Two 6001 ball bearings carry a 12 mm gear shaft in a robot's wrist. A bevel gear is pressed onto the shaft's end after both bearings are in, and the press force must not go through the balls.

What is needed is a part between the two inner rings that passes this force along.
- The outer rings sit against shoulders in a housing, nominally 14 mm apart. Each housing is measured.
- The shaft is ground to 12.006 mm.
- The inner rings are 17.1 mm across at their faces.
- The housing's bore between the bearings is 24 mm and stands still, while this part turns with the shaft.
- It lies in grease. Yearly need: 1,200.

If the inner rings stood closer together or further apart than the outer ones, pressing the gear home would load the balls sideways. So length is the one size that matters. I turn a plain ring from C45 bar, part it off with stock on both ends, and grind the faces parallel to the housing's measured length, 14 mm nominal, within 0.01 mm.

The outside is 17 mm, just under the inner rings' faces, so it backs nearly all of them and stays 3.5 mm clear of the housing. The bore is 12.1 mm, which slides over the shaft without a press fit of its own. That leaves 112 mm² of steel to pass the force.

CAD program (build123d, mm):

```python
"""Bearing spacer. Ground to the length between the housing's shoulders, within 0.01. The cheek bevel is pressed home through it and the inner rings, and the balls stay unloaded."""

from build123d import *

def outline(points, radius=0, plane=Plane.XY):
    turn = sum(a[0] * b[1] - a[1] * b[0] for a, b in zip(points, [*points[1:], points[0]]))
    with BuildSketch(plane) as sketch:
        Polygon(*(points if turn > 0 else points[::-1]), align=None)
        if radius:
            fillet(sketch.vertices(), radius)
    return sketch.sketch


def box(x0, x1, y0, y1):
    return [(x0, y0), (x1, y0), (x1, y1), (x0, y1)]


def turned(profile, plane=Plane.XY, mode=Mode.ADD, blend=0):
    """Revolves (radius, height) points about the plane's z axis; blend rounds the corners off the axis."""
    with BuildSketch(Plane(plane.origin, x_dir=plane.x_dir, z_dir=-plane.y_dir)) as section:
        add(outline([point[:2] for point in profile]))
        for r, z, *own in profile:
            if r and (radius := own[0] if own else blend):
                fillet(section.vertices().sort_by_distance((r, z, 0))[0], radius)
    revolve(section.sketch.faces(), Axis(plane.origin, plane.z_dir), mode=mode)


BEARINGS = {"6001": (12, 28, 8, 17.1), "6201": (12, 32, 10, 18.4), "6805": (25, 37, 7, 28.8), "6808": (40, 52, 7, 44.5), "6812": (60, 78, 10, 66)}  # bore, outside, width, inner ring
SPINDLE, SHIM = 12, (12, 17, 1)
CROSS_BEARINGS = (30, 52)
SPACER_ENDS = (CROSS_BEARINGS[0] + BEARINGS["6001"][2], CROSS_BEARINGS[1])


def spacer_profile(stock=0):
    start, end = SPACER_ENDS[0] - stock, SPACER_ENDS[1] + stock
    return box(SPINDLE / 2 + 0.05, SHIM[1] / 2, start, end)


with BuildPart() as spacer:
    turned(spacer_profile())

result = spacer.part
```
